Inside each track frame of a model excavator, a coil spring pushes the front idler forward. This piece is the fixed wall that the spring pushes against. Datum: the spring's axis, seen along it.
- The frame is a welded steel channel. Its side walls' inner faces are 18.1 mm to either side. Its roof is 13.6 mm above the axis on the inboard half and falls 17.5 degrees on the outboard half. A floor plate lies 12.5 mm below.
- The spring's seat arrives from the front. It has a rim of 19 mm diameter, and behind it a pilot of 17 mm diameter and 5 mm length, with two flats 15 mm apart, above and below. The pilot must come out behind this piece.
- A star wheel of 14.6 mm diameter passes through before the seat.
- The seat must not turn when the star wheel is turned.
- Force: 234 N when the idler begins to recoil, 521 N at full recoil.
- 600 a year; soil and damp get in.

A flat plate across the channel is the shortest path from the spring to the frame's walls. It is laser-cut from 3 mm S235 and welded in. Except at the rounded corners, its outline follows side walls and roof with at most 0.2 mm to spare, close enough to weld. At the foot it stays 1 mm above the floor plate, so it doesn't hold the two apart.

The hole does two jobs. It is 17.4 mm across, with flats 15.4 mm apart, so the seat's pilot drops in with 0.2 mm a side and cannot turn. The star wheel still passes between the flats with 0.4 mm a side, so the whole spring unit can be built on the bench and slid in from the front.

The seat's rim bears on the 57 mm2 that is left round the hole, at 521 / 57 = 9 MPa. The plate's thickness leaves 2 mm of the pilot standing out behind, so the star wheel bears on the seat and never rubs on the bulkhead.

The part in FreeCAD (millimetres):

```python
"""Spring bulkhead."""

import math

import FreeCAD as App
import Part
from FreeCAD import Vector

SHEET = 1.9
PLATE = 3.04
FIT_UP = 0.2  # play a side, of this plate between the walls and of the seat's pilot in the hole
AXLE_Z = 39.5
FRAME_HALF = 20
FRAME_EAVE = 48.7
FRAME_TOP = 55
BULKHEAD_FOOT = 28
SEAT_PILOT_D = 17
SEAT_PILOT_FLATS = 15


def double_d(diameter, flats):
    """A circle with two flats along x."""
    r, y = diameter / 2, flats / 2
    x = math.sqrt(r**2 - y**2)
    edges = [
        Part.LineSegment(Vector(-x, -y, 0), Vector(x, -y, 0)).toShape(),
        Part.Arc(Vector(x, -y, 0), Vector(r, 0, 0), Vector(x, y, 0)).toShape(),
        Part.LineSegment(Vector(x, y, 0), Vector(-x, y, 0)).toShape(),
        Part.Arc(Vector(-x, y, 0), Vector(-r, 0, 0), Vector(-x, -y, 0)).toShape(),
    ]
    return Part.Face(Part.Wire(edges))


def make_spring_bulkhead():
    """The star wheel passes through its hole, and the flats keep the spring's seat from turning.

    x is outboard and y up from the ground; the spring's axis is at x = 0, y = AXLE_Z."""
    half, top = FRAME_HALF - SHEET - FIT_UP, FRAME_TOP - SHEET
    eave = top - half * (FRAME_TOP - FRAME_EAVE) / FRAME_HALF - 0.2
    corners = [(-half, BULKHEAD_FOOT), (half, BULKHEAD_FOOT), (half, eave), (-0.5, top), (-half, top)]
    points = [Vector(x, y, 0) for x, y in corners]
    plate = Part.Face(Part.makePolygon(points + points[:1])).extrude(Vector(0, 0, PLATE))

    rounded = [Vector(half, eave, PLATE / 2), Vector(-half, top, PLATE / 2)]
    edges = [e for e in plate.Edges if any((e.CenterOfMass - p).Length < 1e-3 for p in rounded)]
    plate = plate.makeFillet(2.5, edges)

    hole = double_d(SEAT_PILOT_D + 2 * FIT_UP, SEAT_PILOT_FLATS + 2 * FIT_UP)
    hole = hole.translated(Vector(0, AXLE_Z, -1)).extrude(Vector(0, 0, PLATE + 2))
    return plate.cut(hole)


result = make_spring_bulkhead()
Part.show(result)
```
